In a hand-pumped gun, this part must seize a smooth steel rod on each stroke, push it forward, then let go and slide back. Datum: the rod's axis, z up; x = 0 at the part's rear face at rest.

- Rod: 7.94 mm, hardened skin.
- A 6 mm pin pushes the rear face forward at z = -14 to -14.5, with up to 1.5 kN, through 6.3 mm.
- A spring round the rod, 11 mm outside and 9 mm inside, presses it back from the front with 16 to 24 N.
- A fixed edge behind it, from z = 8 to 15, stops it square.
- Below z = -8 it works between two cheeks 14 mm apart; the floor is at z = -21.5, and a round boss rises from it to z = -19.5 at x = 0.
- It has to grip at a friction of 0.15, since grease will reach it, after 0.5 mm of wear too.

The gun makes about 82,000 strokes in its life, and 50,000 guns are built a year.

An off-centre push tilts a plate until opposite edges of its hole bite the rod. It locks if the offset, 14 mm, exceeds the biting length divided by twice the friction.

The block is 7.94 mm thick, with an 8.1 mm hole. Left plain, it would bite over 8.1 mm and need a friction of 0.29. I therefore open the hole out to 12 mm from the front, 4.5 mm deep plus the drill's cone, which leaves a land of 2.3 mm. Tilted 3.6°, it bites over 2.8 mm and locks from 0.10; with 0.5 mm of wear, from 0.14, though the plate must then tilt about 12°, which uses up most of the stroke. The cone seats the spring.

Each edge presses with about 1,500 × 14 / 2.8 = 7.5 kN, so the part is case-hardened 16MnCr5: hard edges on a tough core. It is blanked, then drilled and reamed for sharp edges.

The head leaves 4 mm of metal either side of the bore; the 12 mm tail passes between the cheeks.

The model, in OpenSCAD:

```openscad
// Drive plate. Here z runs along the rod's axis, from the front face at z = 0 to the rear, and y is up.

$fn = 96;

eps = 0.01;

DRILL_POINT = 1 / tan(59);
DRIVE_T = 7.94;
DRIVE_HOLE = 8.1;
DRIVE_RELIEF = 12;  // seats the spring and leaves a short biting land, so that the plate locks itself
DRIVE_RELIEF_L = 4.5;
DRIVE_SIDE = [[10, 11.5, 5], [10, -3.5, 4], [6, -7.5, 4], [6, -18.5, 4]];  // x, y, corner radius
DRIVE_OUTLINE = concat(DRIVE_SIDE, [for (i = [len(DRIVE_SIDE) - 1 : -1 : 0])
    [-DRIVE_SIDE[i][0], DRIVE_SIDE[i][1], DRIVE_SIDE[i][2]]]);

// The arc of radius r that rounds corner p, on the way from a to b.
function corner_arc(a, p, b, r) =
    let (
        u = (a - p) / norm(a - p),
        w = (b - p) / norm(b - p),
        half = acos(u * w) / 2,
        centre = p + (u + w) / norm(u + w) * r / sin(half),
        s = p + u * r / tan(half) - centre,
        start = atan2(s[1], s[0]),
        turn = sign(cross(-u, w)) * (180 - 2 * half),
        n = ceil($fn * abs(turn) / 360)
    )
    [for (i = [0 : n]) centre + r * [cos(start + turn * i / n), sin(start + turn * i / n)]];

function xy(p) = [p[0], p[1]];

module rounded_polygon(points) {
    n = len(points);
    polygon([
        for (i = [0 : n - 1])
            each corner_arc(xy(points[(i + n - 1) % n]), xy(points[i]), xy(points[(i + 1) % n]), points[i][2])
    ]);
}

// What a drill takes out, from z = 0 upward.
module drilled(d, depth) {
    rotate_extrude()
        polygon([[0, -eps], [d / 2, -eps], [d / 2, depth], [0, depth + d / 2 * DRILL_POINT]]);
}

difference() {
    linear_extrude(DRIVE_T)
        rounded_polygon(DRIVE_OUTLINE);
    translate([0, 0, -eps])
        cylinder(d = DRIVE_HOLE, h = DRIVE_T + 2 * eps);
    drilled(DRIVE_RELIEF, DRIVE_RELIEF_L);
}
```
